A flat band of lines flexes all day between a fixed tray and a moving shelf. Each end needs a clamp that holds it down without cutting into it.

The band has six cables of 5.4 mm and two hoses of 6 mm, side by side, all with soft polyurethane jackets. It lies on a flat metal face. That face has M3 threads 27 mm to either side of the band's middle, and the tray's walls leave 66 mm across. The hoses carry air and vacuum and must stay open. Screws go in from above.

It works in a cleanroom, so no chafing and no dust. Two per stage make 80 a year.

The band is 6 × 5.4 + 2 × 6 = 44.4 mm wide, so the clamp is a bar with a window 45 mm wide. The window is 5 mm high: it squeezes each cable by 0.4 mm and each hose by 1 mm. That grips all eight lines and leaves the hoses open.

Acetal is smooth and softer than metal, so the flat of the roof doesn't cut the jackets. Sharp window edges still would: at both mouths the squeezed lines swell back by up to 1 mm and the band flexes, so such edges would chafe it and make dust. The edges of the window's roof and sides are therefore rounded to 1 mm at both mouths. The roof there rises from 5 to 6 mm, the height of a free hose, and 10 mm of the bar's width still grips at full squeeze. At 80 a year a mould wouldn't pay, and the bar is milled from stock.

It is 62 mm long, which fits between the walls with 2 mm at each end, 12 mm wide and 10 mm high. That leaves 5 mm of roof over the band. The legs, 8.5 mm wide, stand on the metal face and so limit the squeeze, however hard the two M3 screws are tightened. The upright corners are rounded to 2 mm.

The model, in build123d:

```python
"""Wide loop clamp."""

from build123d import *

UP = (0, 0, 1)
BOTH = (-1, 1)
STANDING = (Align.CENTER, Align.CENTER, Align.MIN)
CLEARANCE = {3: 3.4, 4: 4.5, 5: 5.5, 6: 6.6, 10: 11}
WIDE_CLAMP = (62, 45, 27)
CLAMP_W, CLAMP_T, CLAMP_R, CLAMP_GAP = 12, 10, 2, 5  # it squeezes every cable 0.4 and the hoses 1
CLAMP_MOUTH_R = 1  # the hoses swell back by as much where they leave the window


def facing(point, way):
    """A place whose z axis points along way."""
    return Location(Plane(point, z_dir=way))


def step_drill(*steps):
    """The room of a stepped hole along +z, from (diameter, depth) of each step, the widest first."""
    corners, z = [(0, 0, 0)], 0
    for d, depth in steps:
        corners += [(d / 2, 0, z), (d / 2, 0, depth)]
        z = depth
    return Solid.revolve(Face(Wire.make_polygon([*corners, (0, 0, z)])), 360, Axis.Z)


def stepped(mouths, way, *steps):
    with Locations(*[facing(mouth, way) for mouth in mouths]):
        add(step_drill(*steps), mode=Mode.SUBTRACT)


def drilled(mouths, way, d, depth):
    stepped(mouths, way, (d, depth))


def loop_clamp(length, window, screw):
    """A bar that presses the flat loop onto z = 0; the lines run along y."""
    with BuildPart() as clamp:
        Box(length, CLAMP_W, CLAMP_T, align=STANDING)
        fillet(clamp.edges().filter_by(Axis.Z), CLAMP_R)
        Box(window, CLAMP_W, CLAMP_GAP, align=STANDING, mode=Mode.SUBTRACT)
        # Roof and side edges of the window at both mouths, where the lines flex
        rims = clamp.edges().filter_by_position(Axis.X, -window / 2 - 1, window / 2 + 1).filter_by_position(Axis.Z, 1, CLAMP_GAP + 1)
        fillet(rims.filter_by(Axis.Y, reverse=True), CLAMP_MOUTH_R)
        drilled([(i * screw, 0, 0) for i in BOTH], UP, CLEARANCE[3], CLAMP_T)
    return clamp.part


result = loop_clamp(*WIDE_CLAMP)
```
